Lower leg of a walking robot that weighs about 0.7 kg. Sixty a year, for hard indoor floors.

Datum: the knee's axis, with the leg hanging straight down.

- The knee turns on a 2.99 mm pin held in a fork. The fork's arms are 7.6 mm high, round-ended, 8.4 mm apart inside and 14 mm outside. From square to the fork, the shin turns 42° inward and 9° outward.
- 13 mm below the knee, a steering rod pulls or pushes with 26 N on a second pin, 2.99 mm thick and 14 mm long, with countersunk 4.2 mm heads. This pin stays fixed in the shin. The rod's eye is 3 mm thick and 6.2 mm across and comes from the body's side. The rod behind it is as thick and 3.8 mm high, and as the leg moves it leaves the eye at anything from 40° above to 2° below square to the shin.
- The foot's tip is 75 mm below the knee: a rubber cap, 9 mm outside, 7 mm inside and 29 mm long.
- A 13 × 3.5 mm O-ring protects the middle.
- Foot loads: 3.5 N upward, and up to 4.5 N across the shin when it leans out.

Light loads and a shape that changes all along its length point to printed resin, foot up. Knee bore and rod pin's seat are reamed: 3.03 mm where the pin must run, 2.97 mm where it must stay.

The head is 8 mm wide, 0.2 mm clear of each arm. Below it the shin widens to 14 mm to hold the whole rod pin. The shoulders between the two slope at 45°, so at 42° of fold the fork's arms lie along them with 0.4 mm to spare. A pocket 3.4 mm wide, open toward the body, takes the rod's eye.

From there the section tapers to about 8 mm square. A collar 38 mm down carries the O-ring in a groove.

The foot is a peg 7.4 mm across with two low barbs. The 7 mm cap is stretched over it, and the barbs keep it from creeping off. Just under the collar, 4.5 N × 35 mm bends the peg to 4 MPa, far below the resin's 45.

The model, in build123d:

```python
"""Shin. Built round the knee, the foot toward -z."""

import math
from build123d import *

SHIN = 75  # knee to the tip of the foot
SHIN_CRANK = 13  # knee to the rod's pin in the shin
FREE = 0.3  # between faces that move past each other
UNREAMED = 0.04  # seats that are reamed are drawn so much small, and print 0.1 to 0.2 smaller still
LEAD_IN = 0.3
SMALL_RING = (13, 3.5)
STRETCH = 0.3  # a groove's root stands so far outside the ring's bore
ARM_H, KNEE_W = 7.6, 14
ROD_T = 3
ROD_EYE_R = 3.1
SHIN_HEAD_W = 8
SHIN_SECTIONS = ((0, 9.5, KNEE_W, 2), (-SHIN_CRANK, 9.5, KNEE_W, 2), (-24, 8.9, 11, 2.5), (-36.5, 8, 8.2, 3))  # z, depth, width, corner
SHIN_RING_Z, SHIN_COLLAR_R, SHIN_COLLAR_W, SHIN_BLEND = -38, 7.5, 4.6, 1.8
FOOT_D = 9
FOOT_WALL = 1
FOOT_BARBS = (12, 20)
PIN_HEAD_D = 4.2
PIN_SEAT_D, PIVOT_D = 2.97, 3.03  # both reamed: a pin is tight in the one and runs with 0.04 of play in the other
PIVOT_PRINTED = PIVOT_D - 0.01  # as drawn; it prints 0.1 to 0.2 smaller, which the reamer takes
UP = (Align.CENTER, Align.CENTER, Align.MIN)
DOWN = (Align.CENTER, Align.CENTER, Align.MAX)


def both(half):
    return (-half, half)


def seat(plane, d, depth, mouth=LEAD_IN):
    """A hole into the plane, with a lead-in at its mouth."""
    with Locations(plane):
        Cylinder(d / 2, depth, align=DOWN, mode=Mode.SUBTRACT)
        with Locations((0, 0, -mouth)):
            Cone(d / 2, d / 2 + mouth + LEAD_IN, mouth + LEAD_IN, align=UP, mode=Mode.SUBTRACT)


def pin_seat(plane, depth):
    """Reamed for a pivot pin, and countersunk for its head."""
    seat(plane, PIN_SEAT_D - UNREAMED, depth, (PIN_HEAD_D - PIN_SEAT_D + UNREAMED) / 2)


def side_plane(y, x=0, z=0):
    """A plane on the side of a link, facing away from its middle."""
    return Plane((x, y, z), x_dir=(1, 0, 0), z_dir=(0, math.copysign(1, y), 0))


def groove(plane, ring):
    bore, cord = ring
    with Locations(plane):
        Torus(bore / 2 + STRETCH + cord / 2, cord / 2, mode=Mode.SUBTRACT)


peg_r, peg_end = FOOT_D / 2 - FOOT_WALL + 0.2, FOOT_WALL - SHIN
shoulder = (ARM_H / 2 + FREE + 0.1) * math.sqrt(2)
with BuildPart() as shin:
    for z, depth, width, corner in SHIN_SECTIONS:
        with BuildSketch(Plane.XY.offset(z)):
            RectangleRounded(depth, width, corner)
    loft()
    # Shoulders slope away under the fork's arms
    for y in both(SHIN_HEAD_W / 2):
        with BuildSketch(Plane.XZ.offset(-y)):
            Polygon((-8, -8 - shoulder), (8, 8 - shoulder), (-8, 8 - shoulder), align=None)
        extrude(amount=-math.copysign(KNEE_W, y), mode=Mode.SUBTRACT)
    with BuildSketch(Plane.XZ):
        Circle(SHIN_SECTIONS[0][1] / 2 - 0.05)
    extrude(amount=SHIN_HEAD_W / 2, both=True)
    with Locations((0, 0, SHIN_RING_Z)):
        Cylinder(SHIN_COLLAR_R, SHIN_COLLAR_W)
        Cylinder(peg_r, SHIN_RING_Z - peg_end - peg_r, align=DOWN)
    for s in (-1, 1):
        face = shin.faces().filter_by(Plane.XY).sort_by_distance((0, 0, SHIN_RING_Z + s * SHIN_COLLAR_W))[0]
        fillet(face.inner_wires()[0].edges(), SHIN_BLEND)
    with Locations((0, 0, peg_end + peg_r)):
        Sphere(peg_r, arc_size2=0, align=DOWN)
    with Locations(*[(0, 0, z - SHIN) for z in FOOT_BARBS]):
        Cone(peg_r, peg_r + 0.25, 2, align=UP)
    groove(Plane.XY.offset(SHIN_RING_Z), SMALL_RING)
    # Pocket for the rod's eye
    with BuildSketch(Plane.XZ):
        with Locations((0, -SHIN_CRANK)):
            Circle(ROD_EYE_R + FREE)
            Polygon((0, 3), (-6, 8.5), (-6, -5), (0, -3), align=None)
    extrude(amount=ROD_T / 2 + 0.2, both=True, mode=Mode.SUBTRACT)
    for s in (-1, 1):
        seat(side_plane(s * SHIN_HEAD_W / 2), PIVOT_PRINTED, SHIN_HEAD_W / 2)
        pin_seat(side_plane(s * KNEE_W / 2, 0, -SHIN_CRANK), KNEE_W / 2)

result = shin.part
```
